One folding arm of a toy quadcopter (100,000 a year) holds a motor 19 mm from its upright pivot and is also the landing leg there. In mm from the ground, the pivot is a 3.4 post between faces at z 14.7 and 22; the arm swings 104° anticlockwise, seen from above, and when open its flank rests on a wall 3 from the pivot's axis. A sprung V nose of 0.3 radius, at z 14.5 to 20.5, presses on the hub 225° round from the open arm in the folding direction, and must find a rest at each end of the swing. The motor can, 7 across and 16.7 long, has its top at z 31.8 and two 0.6 leads from its underside, which end in a plug 3.7 x 3.2 x 1.2. They have to reach the pivot without hanging loose, and there go down into a closed gallery under the hub, round the post's lower face, which is 4.6 across. A removable guard slides on from below. Thrust is 0.19 N; a bad landing pushes up with 5.4 N under the motor.

The landing load sizes the beam. A channel 6 mm wide and 5.6 mm deep, with 1.1 mm walls, has a section modulus of about 14 mm³, so 5.4 x 15 / 14 = 6 MPa beside the hub. ABS takes that easily, and the channel, open below, moulds without a slide and houses the leads. Two ribs in it pinch them.

The hub has a 3.6 mm bore and 0.2 mm of play at each end. Of its two notches, the open one has a steep 60 degree flank to hold the arm, and both flare at the top so that the nose can slide in from above.

The pod is 9 mm across and takes the can 9.6 mm deep. Its seat is 6.94 mm for a 7 mm can, with four ribs up to the rim. A slit about 2 mm wide lets it spring and passes the leads into a duct. A rounded foot stands on the motor's axis. Two beads, 0.35 mm high, hold the guard.

The model, in CadQuery:

```python
"""Front left arm."""

from math import cos, radians, sin, tan
import cadquery as cq

WALL = 1.0
DRAFT = 1.0
SLOPE = tan(radians(DRAFT))
FINE_SLOPE = tan(radians(0.6))  # draft of ribs and bores
FRONT_ARM = 19  # pivot to rotor
FOLD = 104
PIVOT_D = 3.4
PIVOT_PLAY = 0.2
FRONT_NOSE_ANGLE = 225  # from the open arm, the way it folds
NOSE_R = 0.3
NOSE_SEAT = 3.45
NOTCH_PLAY = 0.15
HOLD_FLANK, BACK_FLANK, FOLDED_FLANK = 60, 45, 24  # from the hub's tangent
LEAF_TIP_T = 1.2
LEAF_TIP_AT = 4.6  # the leaf spring that carries the nose: how far out its tip lies, measured only along the line from the pivot through the nose
BEAM_W, BEAM_Z0, BEAM_Z1, BEAM_WALL = 6, 14.9, 20.5, 1.1
PARTING_Z, PARTING_LINE, PARTING_LINE_FROM = 18.6, (0.12, 0.4), 6.5  # the arm's widest line shows as a fine ridge on the beam
HUB_R = 3.85
HUB_TOP = 21.8
CHANNEL_FROM = 2.8  # the leads dive from the beam into the closed gallery under the hub, below the arm's stops
POD_R, POD_Z0, POD_Z1, FOOT_R = 4.5, 5.3, 24.7, 2.7
DUCT_W, DUCT_OUT, DUCT_Z0, SLIT_W = 3.4, 5.5, 6, 1.5
DUCT_TIP_W, DUCT_TIP_H = 1.8, 1.3  # its wedge finds the slot of a guard that is turned 15 degrees
EJECTOR_MARKS = [(7, 3), (11, 2)]  # from the pivot, and across
GRIP_FROM_ROTOR, GRIP_T, GRIP_GAP, GRIP_Z = 10, 1, 1, 16.5  # ribs that pinch the motor's two 0.6 leads; its plug passes on edge between them and the duct
CAN_D, CAN_L, CAN_TOP = 7, 16.7, 31.8
SEAT_LAND, CAN_TIGHT = 2.9, 0.06  # the straight part of the can's seat
SEAT_RIBS, SEAT_RIB_R, SEAT_RIB_TIGHT = (60, 120, 240, 300), 0.8, 0.05  # straight ribs spring the slit pod on the can up to its rim
BACKING_R, BACKING_T = 1.3, 1  # ribs that back the brush plate while a propeller is pressed on, and run out into the foot's wall
COLLAR_R = 5.7
CATCH_ANGLE = 114
BEAD_SPAN = 16
BEAD_H = 0.35
BEAD_LAND = 0.2
BEAD_LEAD_IN = 20
BEAD_HOLD = 35
LEDGE_Z = CAN_TOP - CAN_L


def both_sides(half):
    """A half outline with its mirror image across x = 0."""
    return [*half, *[(-x, y) for x, y in reversed(half) if x]]


def turned(profile, span=360):
    """A profile (r, z) turned about the z axis, from +x."""
    return cq.Workplane("XZ").polyline(profile).close().revolve(span, (0, 0, 0), (0, 1, 0))


def drafted(x0, x1, width, z0, z1, draft):
    """A block that narrows on all sides from z0 to z1, or widens if the draft is negative."""
    inset = 2 * abs(z1 - z0) * tan(radians(draft))
    return (
        cq.Workplane("XY", origin=((x0 + x1) / 2, 0, z0))
        .rect(x1 - x0, width)
        .workplane(offset=z1 - z0)
        .rect(x1 - x0 - inset, width - inset)
        .loft(ruled=True)
    )


def vee(centre, behind, ahead):
    """Three corners of a V that points at the pivot, as (out, along). Each flank is (angle, distance from the tip's centre)."""
    (a, to_a), (b, to_b) = ((radians(angle), distance) for angle, distance in (behind, ahead))
    out, along = centre - (to_a * sin(b) + to_b * sin(a)) / sin(a + b), (to_b * cos(a) - to_a * cos(b)) / sin(a + b)
    reach = LEAF_TIP_AT - LEAF_TIP_T / 2
    return [(reach, along - (reach - out) / tan(a)), (out, along), (reach, along + (reach - out) / tan(b))]


def pod_radius(z):
    return POD_R - abs(PARTING_Z - z) * FINE_SLOPE


def pod_room():
    """The motor's seat, the hollow foot, and the slit that takes the leads to the beam; about the rotor's axis."""
    seat = (CAN_D - CAN_TIGHT) / 2
    mouth = seat + (POD_Z1 - LEDGE_Z - SEAT_LAND) * FINE_SLOPE
    room = turned([
        (0, 1.4), (0.8, 1.4), (1.3, 2.6), (1.7, POD_Z0 + 1.1), (2.9, POD_Z0 + 1.1), (3.05, LEDGE_Z), (seat, LEDGE_Z),
        (seat, LEDGE_Z + SEAT_LAND), (mouth, POD_Z1 - 0.3), (mouth + 0.3, POD_Z1), (0, POD_Z1),
    ])
    sections = [
        cq.Sketch().circle(SEAT_RIB_R).moved(cq.Location((CAN_D / 2 - tight + SEAT_RIB_R, 0, z)))
        for z, tight in ((LEDGE_Z, SEAT_RIB_TIGHT), (POD_Z1 - 1.5, SEAT_RIB_TIGHT), (POD_Z1 - 0.4, -0.1))
    ]
    rib = cq.Workplane("XY").placeSketch(*sections).loft(ruled=True)
    for angle in SEAT_RIBS:
        room = room.cut(rib.rotate((0, 0, 0), (0, 0, 1), angle))
    backing = drafted(-BACKING_T / 2, BACKING_T / 2, 3, LEDGE_Z, 0, -0.6)
    for way in (1, -1):
        room = room.cut(backing.translate((0, way * (BACKING_R + 1.5), 0)))
    for z, out in ((DUCT_Z0 + WALL, DUCT_OUT - WALL), (BEAM_Z0, DUCT_OUT + 0.4)):
        room = room.union(drafted(-out, 0, SLIT_W + 2 * (z - DUCT_Z0 - WALL) * SLOPE, z, POD_Z1, -DRAFT))
    return room


def notch(behind, ahead):
    """A notch in the hub for the detent's nose, drafted from the parting, and flared at the top as a lead-in."""
    corners = vee(NOSE_SEAT, behind, ahead)
    sections = []
    for z, deeper in ((BEAM_Z0, 0.08), (PARTING_Z, 0), (HUB_TOP - 0.9, 0.05), (HUB_TOP, 0.5)):
        points = [(out - deeper, along) for out, along in corners[::-1]]
        points += [(HUB_R + 1, corners[0][1]), (HUB_R + 1, corners[2][1])]
        section = cq.Sketch().polygon([*points, points[0]]).vertices("<X").fillet(NOSE_R)
        sections.append(section.moved(cq.Location((0, 0, z))))
    return cq.Workplane("XY").placeSketch(*sections).loft(ruled=True)


def about_catches(profile, span):
    """A profile (r, z) turned about the pod's axis through span, at both of the guard's catches."""
    sector = turned(profile, span)
    left, right = (sector.rotate((0, 0, 0), (0, 0, 1), way * CATCH_ANGLE - span / 2) for way in (1, -1))
    return left.union(right)


def bead_ramp(r):
    """The height of the bead's holding face at a radius."""
    return PARTING_Z + BEAD_LAND / 2 + (POD_R + BEAD_H - r) / tan(radians(BEAD_HOLD))


length, inside = FRONT_ARM, BEAM_W / 2 - BEAM_WALL
crest, root, under = POD_R + BEAD_H, POD_R - 0.1, PARTING_Z - BEAD_LAND / 2
bead = [(root, under - (crest - root) / tan(radians(BEAD_LEAD_IN))), (crest, under), (crest, bead_ramp(crest)), (root, bead_ramp(root))]

hub = turned([(0, BEAM_Z0), (HUB_R - 0.04, BEAM_Z0), (HUB_R, PARTING_Z), (HUB_R - 0.03, HUB_TOP - 0.5), (HUB_R - 0.5, HUB_TOP), (0, HUB_TOP)])
# in each notch the nose bears on one flank, and presses the arm on its stop
open_notch = notch((HOLD_FLANK, NOSE_R), (BACK_FLANK, NOSE_R + NOTCH_PLAY))
folded_notch = notch((HOLD_FLANK, NOSE_R + NOTCH_PLAY), (FOLDED_FLANK, NOSE_R))
hub = hub.cut(open_notch.rotate((0, 0, 0), (0, 0, 1), FRONT_NOSE_ANGLE))
hub = hub.cut(folded_notch.rotate((0, 0, 0), (0, 0, 1), FRONT_NOSE_ANGLE - FOLD))

channel_l = length - DUCT_OUT - 0.2 - CHANNEL_FROM
channel = (
    cq.Workplane("XY", origin=(CHANNEL_FROM + channel_l / 2, 0, BEAM_Z0))
    .placeSketch(cq.Sketch().rect(channel_l, 2 * inside).vertices().fillet(0.4))
    .extrude(BEAM_Z1 - BEAM_WALL - BEAM_Z0, taper=DRAFT)
)

lower, upper = (drafted(HUB_R / 2, length, BEAM_W, PARTING_Z, z, 0.6) for z in (BEAM_Z0, BEAM_Z1))
proud, high = PARTING_LINE
ridge = (
    cq.Workplane("YZ", origin=(PARTING_LINE_FROM, 0, 0))
    .polyline(both_sides([(BEAM_W / 2 - 0.05, PARTING_Z - high / 2), (BEAM_W / 2 + proud, PARTING_Z), (BEAM_W / 2 - 0.05, PARTING_Z + high / 2)]))
    .close()
    .extrude(length - COLLAR_R - 0.2 - PARTING_LINE_FROM)
)
part = lower.union(upper).union(ridge).union(hub)

# the leads' channel and their grip
wall, jaw, roof = BEAM_W / 2 - BEAM_WALL / 2, GRIP_GAP / 2, BEAM_Z1 - BEAM_WALL / 2
grip = (
    cq.Workplane("YZ", origin=(length - GRIP_FROM_ROTOR, 0, 0))
    .polyline([(jaw, roof), (jaw, GRIP_Z + 0.4), (jaw + 0.4, GRIP_Z), (wall, GRIP_Z), (wall, roof)])
    .close()
    .extrude(GRIP_T / 2, both=True)
)
part = part.cut(channel).union(grip).union(grip.mirror("XZ"))

bore = (PIVOT_D + PIVOT_PLAY) / 2
part = part.cut(turned([
    (0, BEAM_Z0), (bore + 0.2, BEAM_Z0), (bore + 0.04, BEAM_Z0 + 0.3), (bore, PARTING_Z),
    (bore + 0.03, HUB_TOP - 0.3), (bore + 0.3, HUB_TOP), (0, HUB_TOP),
]))

# pod, foot and duct
pod = (
    cq.Workplane("XZ", origin=(length, 0, 0))
    .spline([(0, 0), (1.9, 1.3), (FOOT_R, POD_Z0)], tangents=[(1, 0), (0.06, 1)])
    .lineTo(pod_radius(POD_Z0), POD_Z0)
    .lineTo(POD_R, PARTING_Z)
    .lineTo(pod_radius(POD_Z1), POD_Z1)
    .lineTo(0, POD_Z1)
    .close()
    .revolve(360, (0, 0, 0), (0, 1, 0))
    .faces("-Z")
    .edges(cq.selectors.RadiusNthSelector(-1))
    .fillet(0.9)
)
duct_sections = [
    cq.Sketch().rect(3, width).vertices().fillet(0.6).moved(cq.Location((length - out + 1.5, 0, z)))
    for z, out, width in (
        (DUCT_Z0, DUCT_OUT, DUCT_TIP_W),
        (DUCT_Z0 + DUCT_TIP_H, DUCT_OUT + 0.02, DUCT_W),
        (BEAM_Z0, DUCT_OUT + 0.1, DUCT_W + 0.17),
    )
]
duct = cq.Workplane("XY").placeSketch(*duct_sections).loft(ruled=True)
part = (
    part.union(pod)
    .union(duct)
    .union(about_catches(bead, BEAD_SPAN).translate((length, 0, 0)))
    .cut(pod_room().translate((length, 0, 0)))
)
for u, across in EJECTOR_MARKS:
    part = part.cut(cq.Workplane("XY", origin=(u, 0, BEAM_Z1)).circle(across / 2).extrude(-0.12))

result = part
```
